Four lifting screws each stand in a double-row ball bearing, 52 mm outside and 20.6 wide, sunk flush into a 30 mm aluminium plate. Something must keep each bearing down. Datum is the plate's top and the screw's axis. Only the outer ring may be touched, between diameters 45 and 52. A gear hub of 37 mm diameter turns on the inner ring and rises through your part. The gear's teeth begin 10 mm above the plate and reach a diameter of 105. Normally the screw presses down. If the drive runs on against its lower stop, each screw pulls up with 7.5 kN. It works indoors with some grease about. Quantity: 1,200 a year.

A flat ring is enough. I cut it by laser from 5 mm S355, 80 mm outside and 45 inside, so it covers the outer ring's face and leaves 4 mm round the turning hub. Three M5 button-head screws on a 66 mm circle hold it. Their heads end 7.75 mm above the plate, 2.25 under the gear's teeth; socket heads, 5 mm tall, would touch them. At 7.5 kN each screw takes 2.5 kN. The bearing pushes at a mean diameter of 48.5. Cut midway between the screws, each third of the ring carries its 2.5 kN on average 20 mm from the axis, so 13 mm inside its screw. Those 32.4 N m are held by the two cut sections, 17.5 x 5 mm, which lie 60 degrees to either side of the screw: 32.4 / (2 sin 60°) = 18.7 N m each, or 256 MPa. S235 yields at 235, so a ring of it could stay bent after such a run, rare as it is. S355 yields at 355, about 1.4 times what the ring sees, and so it springs back at the same 5 mm. Zinc plating is protection enough indoors.

The model, in FreeCAD:

```python
"""Bearing retainer."""

import math
import FreeCAD as App
import Part
from FreeCAD import Vector


def polar(radius, angle):
    return radius * math.cos(math.radians(angle)), radius * math.sin(math.radians(angle))


def bolt_circle(diameter, count, start=0):
    return [polar(diameter / 2, start + 360 * k / count) for k in range(count)]


FRAME_T = 5  # S355; S235 would yield midway between the screws
CLEAR = {3: 3.4, 4: 4.5, 5: 5.5, 6: 6.6, 8: 9, 10: 11}  # ISO 273 medium
BEARING_SHOULDER = 45
RETAINER_D, RETAINER_SCREWS = 80, bolt_circle(66, 3, 90)


def through(points, diameter):
    return [disc(diameter, -1, FRAME_T + 1).translated(Vector(x, y, 0)) for x, y in points]


def disc(diameter, low, high):
    return Part.makeCylinder(diameter / 2, high - low, Vector(0, 0, low))


ring = disc(RETAINER_D, 0, FRAME_T)
ring = ring.cut(disc(BEARING_SHOULDER, -1, FRAME_T + 1))
ring = ring.cut(through(RETAINER_SCREWS, CLEAR[5]))

result = ring
Part.show(result)
```
